The rating label tells fitters what a servo motor is, long after its papers are lost.
- It carries type, serial number, power, torque, speed, current, voltage and insulation class.
- It goes on top of a painted aluminium barrel 174 mm across. Ribs rise 35 mm to either side of the top centre line, and the barrel is 65 mm long.
- It must stay down on the curve and readable with oil mist, wiping and a frame at up to 100 °C.
- It must not need holes in the sealed frame.
- 10,000 a year.

Holes are ruled out, so this is an adhesive film. PET resists oil and keeps its shape at 100 °C, and printed sheet can be die cut quickly. The film alone neither holds the label down nor saves its print from wiping. So its back carries an acrylic adhesive rated for oil and at least 100 °C on painted metal, and a clear PET laminate, stuck on with adhesive of the same rating, covers the print. The film takes 0.1 mm, the adhesive on its back 0.05 mm and the laminate with its adhesive 0.05 mm, which makes 0.2 mm in all.

The label is 36 mm along the shaft and 25 mm round the barrel. With the short side on the curve, the edges drop only 0.9 mm from the middle, which leaves little to spring back. At 0.2 mm thick, bending to an 87 mm radius strains the surface by 0.1 / 87, about 0.1 percent. The ribs' roots stay about 18 mm away on both sides, so the label can be pressed down by hand. The corners are rounded by 0.5 mm, as sharp ones lift first.

CAD program (CadQuery, mm):

```python
"""Label. The rating label, blank. It is cut flat and bends as it is stuck on; it is drawn with the barrel's curve.

The origin is on the shaft's axis, below the label's middle; z runs along the shaft and +y is up."""

import cadquery as cq

BARREL_R = 87
LABEL_L = 36
LABEL_W = 25
LABEL_T = 0.2  # printed film 0.1, acrylic adhesive 0.05, clear laminate 0.05

outline = (
    cq.Workplane("XY", origin=(0, BARREL_R, 0))
    .box(LABEL_W, 10, LABEL_L)
    .edges("|Y")
    .fillet(0.5)
)

label = (
    cq.Workplane("XY")
    .circle(BARREL_R + LABEL_T)
    .circle(BARREL_R)
    .extrude(LABEL_L, both=True)
    .intersect(outline)
)

result = label
```
